The right flank of a racing quadcopter's electronics bay has to be closed against grass and knocks, yet let air out. Measured from the craft's centre, nose toward -y, and from the ground, the bay lies between a floor plate whose top is 13.5 mm high and a roof at 36.5 mm; 5 mm posts stand 15.25 mm out at y -41 and 13 mm out at y 24, and the floor has a slot of 11.4 x 1.4 mm, centred 22.75 mm out at y 0. The floor's front edge crosses the flank at y -33; ahead of it the bay reaches down to a lower plate whose top is 5 mm high. Three 1.8 mm motor wires cross the flank fore and aft between y ±17 and ±26, up to 23 mm high. Room for a USB-C plug of 12.35 x 6.5 mm is needed at y 0, 28.8 mm high, and a 1.2 mm radio aerial comes out at y 31, 32.4 mm high. A pack strap passes just under the roof behind y 29. 3,000 a year.

The aerial runs inside the flank, so metal is out. Polycarbonate takes knocks, and the panel is moulded with a 1.3 mm wall.

It needs no screws of its own. Two eyes, 1.4 mm thick at the tip and 1.75 mm at the root, with 5.2 mm holes, drop over the posts and are trapped when the roof goes on. A tab 10 mm long reaches 2.7 mm into the floor's slot and keeps the foot from swinging.

Two arches beside the tab, 23.6 mm above the ground, clear the motor wires. The USB window is 13 x 7.4 mm, and the aerial's hole 1.3 mm. Behind y 29 the upper edge drops 2.2 mm below the roof to let the strap through.

The wall stands 23.4 mm out and leans inward above a crease 29 mm high. Four slanted gills and a slot in the shoulder let warm air out. Rear of y 12 the panel tapers inward by 4 mm.

Ahead of the floor a leg reaches down to 8 mm. That is 3 mm short of the lower plate's top, so the flank isn't closed there and grass can get in under the leg. It must be drawn 3 mm longer, with `PANEL_LEG_Z` at 5 instead of 8.

The model, in build123d:

```python
"""Right panel."""

import math
from build123d import *

ON = (Align.CENTER, Align.CENTER, Align.MIN)
DRAFT = 1
PLATE_T = 3
TOP_T = 2
ARM_T = 5.5
ARM_Z = 5
BAY_H = 23
MIDDLE_Z = ARM_Z + ARM_T
DECK_Z = MIDDLE_Z + PLATE_T
TOP_Z = DECK_Z + BAY_H
ROOF_Z = TOP_Z + TOP_T
WAIST_Y = (29, 50)
FRONT_POST = (15.25, -41)
MID_POST = (13, 24)
PANEL_X, PANEL_WALL, PANEL_CREASE_Z, PANEL_SHOULDER_X, PANEL_RIM_X = 23.4, 1.3, 29, 18.6, 17.2
PANEL_FRONT, PANEL_TAPER_Y, PANEL_REAR, PANEL_TAPER = -46.5, 12, 51, 4
PANEL_LEG_Z, PANEL_LEG_Y, ARCH_Y, ARCH_Z = 8, -34.5, (8, 31.5), 23.6
EYE_T, EYE_D, EYE_HOLE = 1.8, 8, 5.2
TAB_L = 10
TAB_H = 2.7
STRAP_GAP = 2.2  # between the panel's upper edge and the roof, for the pack strap
AERIAL_TIP = (-30, 31, 32.4)
AERIAL_HOLE = 1.3
BOARD_T = 1.6
NUT_H = 2.4
GROMMET_THIN = 2
GROMMET_THICK = 3
ESC_Z = DECK_Z + NUT_H + GROMMET_THIN
FC_Z = ESC_Z + BOARD_T + 2 * GROMMET_THICK
USB_AXIS_H, USB_WINDOW = 1.7, (13, 7.4)  # clears a USB-C plug's overmould, 12.35 x 6.5


def outline(corners):
    """A polygon whose corners (x, y) or (x, y, radius) are rounded one by one."""
    with BuildSketch(mode=Mode.PRIVATE) as shape:
        points = [c[:2] for c in corners]
        turn = sum(a[0] * b[1] - a[1] * b[0] for a, b in zip(points, points[1:] + points[:1]))
        Polygon(*(points if turn > 0 else points[::-1]), align=None)
        for x, y, radius in (c for c in corners if len(c) > 2):
            fillet(shape.vertices().sort_by_distance((x, y, 0))[0], radius)
    return shape.sketch_local


def panel_body(wall=0):
    """The left panel as a solid; with wall, the room inside it."""
    slope = math.tan(math.radians(DRAFT))
    lean = math.atan2(PANEL_X - PANEL_SHOULDER_X, TOP_Z - PANEL_CREASE_Z)
    x, crease = PANEL_X - wall, PANEL_CREASE_Z - wall * math.tan(lean / 2)
    shoulder = PANEL_SHOULDER_X - wall * math.tan((math.pi / 2 - lean) / 2)
    inboard, ledge, low = 8 - wall, TOP_Z - wall - (PANEL_SHOULDER_X - PANEL_RIM_X) * slope, ARM_Z - wall
    section = [(inboard, low), (x, low), (x, crease), (shoulder, ledge), (inboard, ledge + (shoulder - inboard) * slope)]
    front, rear = PANEL_FRONT + wall, PANEL_REAR + 2 * wall
    with BuildPart(mode=Mode.PRIVATE) as solid:
        for y, inward in ((PANEL_FRONT - 1, 0), (PANEL_TAPER_Y, 0), (PANEL_REAR, PANEL_TAPER)):
            with BuildSketch(Plane.XZ.offset(-y)):
                add(outline([(a - inward, b) for a, b in section]))
        loft(ruled=True)
        plan = [(0, front - 0.4), (PANEL_X - 2.6 - wall / 2, front), (PANEL_X + 1 - wall, front + 5), (PANEL_X + 1, rear - 1), (0, rear - 0.2)]
        extrude(outline(plan), ROOF_Z, mode=Mode.INTERSECT)
    return solid.part


def panel_inboard():
    """All that lies inboard of the left panel's rim."""
    rim = [(PANEL_RIM_X, PANEL_FRONT - 40), (PANEL_RIM_X, PANEL_TAPER_Y), (PANEL_RIM_X - PANEL_TAPER, PANEL_REAR), (PANEL_RIM_X - PANEL_TAPER, PANEL_REAR + 40)]
    with BuildPart(mode=Mode.PRIVATE) as room:
        with BuildSketch(Plane.XY.offset(-40)):
            add(outline([*rim, (-40, PANEL_REAR + 40), (-40, PANEL_FRONT - 40)]))
        extrude(amount=120)
    return room.part


def make_left_panel():
    near, far = ARCH_Y
    usb_z = FC_Z + BOARD_T + USB_AXIS_H
    with BuildPart() as panel:
        add(panel_body())
        add(panel_body(PANEL_WALL), mode=Mode.SUBTRACT)
        add(panel_inboard(), mode=Mode.SUBTRACT)
        with BuildSketch(Plane.YZ.offset(10)):
            edge = [(PANEL_FRONT - 2, PANEL_LEG_Z), (PANEL_LEG_Y - 1, PANEL_LEG_Z), (PANEL_LEG_Y, DECK_Z)]
            arch = [(TAB_L / 2 - 0.5, DECK_Z - TAB_H), (TAB_L / 2, DECK_Z), (near, DECK_Z), (near + 1.5, ARCH_Z), (far - 4, ARCH_Z), (far, DECK_Z)]
            edge += [*((-y, z) for y, z in arch[::-1]), *arch]  # the foot's tab, between the arches for the motor wires
            add(outline([*edge, (PANEL_REAR + 2, DECK_Z), (PANEL_REAR + 2, 0), (PANEL_FRONT - 2, 0)]))
            add(outline([(WAIST_Y[0], ROOF_Z), (WAIST_Y[0] + 0.5, TOP_Z - STRAP_GAP), (PANEL_REAR + 2, TOP_Z - STRAP_GAP), (PANEL_REAR + 2, ROOF_Z)]))
        extrude(amount=20, taper=-DRAFT / 2, mode=Mode.SUBTRACT)
        with BuildSketch(Plane.XZ):  # the tab's lead-in
            add(outline([(PANEL_X - 0.6, DECK_Z - TAB_H), (PANEL_X + 0.3, DECK_Z - TAB_H), (PANEL_X + 0.3, DECK_Z - TAB_H + 1.2)]))
        extrude(amount=near, both=True, mode=Mode.SUBTRACT)
        with BuildSketch(Plane.YZ.offset(PANEL_RIM_X - 1)):
            with Locations((0, usb_z)):
                RectangleRounded(*USB_WINDOW, 1.2)
            add(outline([(8.5, 30, 0.5), (12, 30, 0.5), (24, 34.2, 0.5), (20.5, 34.2, 0.5)]))  # slanted vent in the shoulder
            with Locations((-38.5, 23.5), (-33.5, 23.5), (36, 22), (42, 22)):
                SlotOverall(8, 2, rotation=65)  # gills
            with Locations(AERIAL_TIP[1:]):
                Circle(AERIAL_HOLE / 2)
        extrude(amount=10, mode=Mode.SUBTRACT)
        for x, y in (FRONT_POST, MID_POST):
            root = PANEL_RIM_X + 1.2 - max(y - PANEL_TAPER_Y, 0) * PANEL_TAPER / (PANEL_REAR - PANEL_TAPER_Y)
            with BuildPart():
                with BuildSketch(Plane.XY.offset(TOP_Z - EYE_T)):
                    add(outline([(x - EYE_D / 2, y - EYE_D / 2, 3.6), (root, y - EYE_D / 2 - 0.3), (root, y + EYE_D / 2 + 0.3), (x - EYE_D / 2, y + EYE_D / 2, 3.6)]))
                extrude(amount=EYE_T)
                with BuildSketch(Plane.XZ.offset(-y)):
                    add(outline([(x - EYE_D / 2, TOP_Z - EYE_T + 0.2), (root, TOP_Z - EYE_T), (root, TOP_Z - 0.05), (x - EYE_D / 2, TOP_Z - 0.2)]))
                extrude(amount=EYE_D, both=True, mode=Mode.INTERSECT)
            with Locations((x, y, TOP_Z - 5)):
                Cylinder(EYE_HOLE / 2, 6, align=ON, mode=Mode.SUBTRACT)
    return panel.part


with BuildPart() as panel:
    add(mirror(make_left_panel(), Plane.YZ, mode=Mode.PRIVATE))

result = panel.part
```
